Under a cutting head's gear case hangs a housing for a rotating spindle and a fixed ring magnet, whose flux feeds a roller below. Heights count upward from the end of the case's neck.

- The neck is bored 46 mm, with a floor at +19 mm. Three M4 screws enter it radially at +10.
- Two spindle bearings, 37 mm outside and 7 mm wide, sit at −15 to −8 and +12 to +19, with a 20 mm spacer between their outer rings. The floor holds the upper outer ring down.
- The magnet stack fills −56 to −18: a pole ring (9 mm), a 42 mm magnet (21 mm) and a keeper (8 mm). Ring and keeper are 42.94 mm in diameter. The pole ring must be locked.
- The housing must not carry flux between the poles.
- The roller is pulled sideways with up to 40 N at −85.
- It works above a gas flame, in scale, and must come apart for service.
- Make 400 a year.

Steel would short the magnet, so the barrel is aluminium 6061-T6, turned from tube.

The roller's pull acts far below the bearings: 40 × 73.5/27 = 109 N on the upper one and 149 N on the lower. The loads are small, but misaligned seats would strain the bearings and set the roller askew. Spigot and both 37 mm seats are therefore cut in one chucking.

A 3 mm lip with a 34 mm bore divides the two rooms. The lower bearing stands on it and the keeper bears against it from below. The magnet room is 43 mm in diameter.

The neck's floor must meet the bearing and not the barrel. Each bearing may be 0.12 mm narrow, so a shoulder level with the neck's end would stop the barrel early and leave the outer rings up to 0.24 mm loose. The shoulder therefore lies 0.5 mm below the neck's end, and the spigot ends 0.5 mm short of the floor: with both bearings at their narrowest, 0.26 mm is left at each, and only the bearing stops the barrel. It is held up against the floor while the neck screws are tightened. A groove 1 mm deep and 6 mm wide takes the neck screws; their burrs stay below the fit, and the barrel still draws out. One radial M4 thread locks the pole ring. The outside tapers from 54 to 51 mm.

The model, in FreeCAD:

```python
"""Magnet barrel. Heights (_Z) count from the plate that is cut; the end of the neck lies at 162."""

import FreeCAD as App
import Part
from FreeCAD import Vector

LEAD_IN = 0.5  # chamfer at bores and shaft ends
CASE_Z = (181, 200)
NECK_Z = 162
NECK_BORE = 46
NECK_SCREW_Z = 172
NECK_GAP = 0.5  # shoulder and spigot stay clear of the neck's end and floor, so that only the bearing stops the barrel
SPINDLE_BEARING = (25, 37, 7, 28.8)  # 6805
SPINDLE_BEARING_Z = (147, 174)
BARREL_D, BARREL_Z, BARREL_BORE, BARREL_LIP_Z, BARREL_LIP_D, POLE_SCREW_Z = (54, 51), 106, 43, 144, 34, 110.5
LEFT = Vector(-1, 0, 0)


def section(*points):
    """Half the section of a round piece through points (diameter, z)."""
    corners = [Vector(d / 2, 0, z) for d, z in points]
    return Part.Face(Part.makePolygon(corners + corners[:1]))


def rims(part, *circles):
    """The round edges (diameter, z) about the axis."""
    found = [e for e in part.Edges if isinstance(e.Curve, Part.Circle)]
    found = [e for e in found if abs(e.Curve.Center.x) < 1e-3 and abs(e.Curve.Center.y) < 1e-3]
    return [e for e in found if any(abs(2 * e.Curve.Radius - d) < 1e-3 and abs(e.Curve.Center.z - z) < 1e-3 for d, z in circles)]


SET_SCREW_GROOVE = (44, 6)  # diameter, width

seat, spigot, top = SPINDLE_BEARING[1], NECK_BORE - 0.04, CASE_Z[0]
groove_low = NECK_SCREW_Z - SET_SCREW_GROOVE[1] / 2
groove_high = NECK_SCREW_Z + SET_SCREW_GROOVE[1] / 2
profile = section(
    # outside, upwards
    (BARREL_D[1], BARREL_Z),
    (BARREL_D[0], NECK_Z - NECK_GAP),
    (spigot, NECK_Z - NECK_GAP),
    (spigot, groove_low),
    (SET_SCREW_GROOVE[0], groove_low),
    (SET_SCREW_GROOVE[0], groove_high),
    (spigot, groove_high),
    (spigot, top - NECK_GAP),
    # bores, downwards
    (seat, top - NECK_GAP),
    (seat, SPINDLE_BEARING_Z[0]),
    (BARREL_LIP_D, SPINDLE_BEARING_Z[0]),
    (BARREL_LIP_D, BARREL_LIP_Z),
    (BARREL_BORE, BARREL_LIP_Z),
    (BARREL_BORE, BARREL_Z),
)
barrel = profile.revolve(Vector(0, 0, 0), Vector(0, 0, 1), 360)
barrel = barrel.makeChamfer(1.5, rims(barrel, (BARREL_D[1], BARREL_Z)))
barrel = barrel.makeChamfer(LEAD_IN, rims(barrel, (spigot, top - NECK_GAP), (seat, top - NECK_GAP), (BARREL_BORE, BARREL_Z)))

# M4 through the wall: threads are plain, at their major diameter
pole_screw = Part.makeCylinder(4 / 2, 6, Vector(BARREL_D[1] / 2 + 0.2, 0, POLE_SCREW_Z), LEFT)
barrel = barrel.cut(pole_screw)

result = barrel
Part.show(result)
```
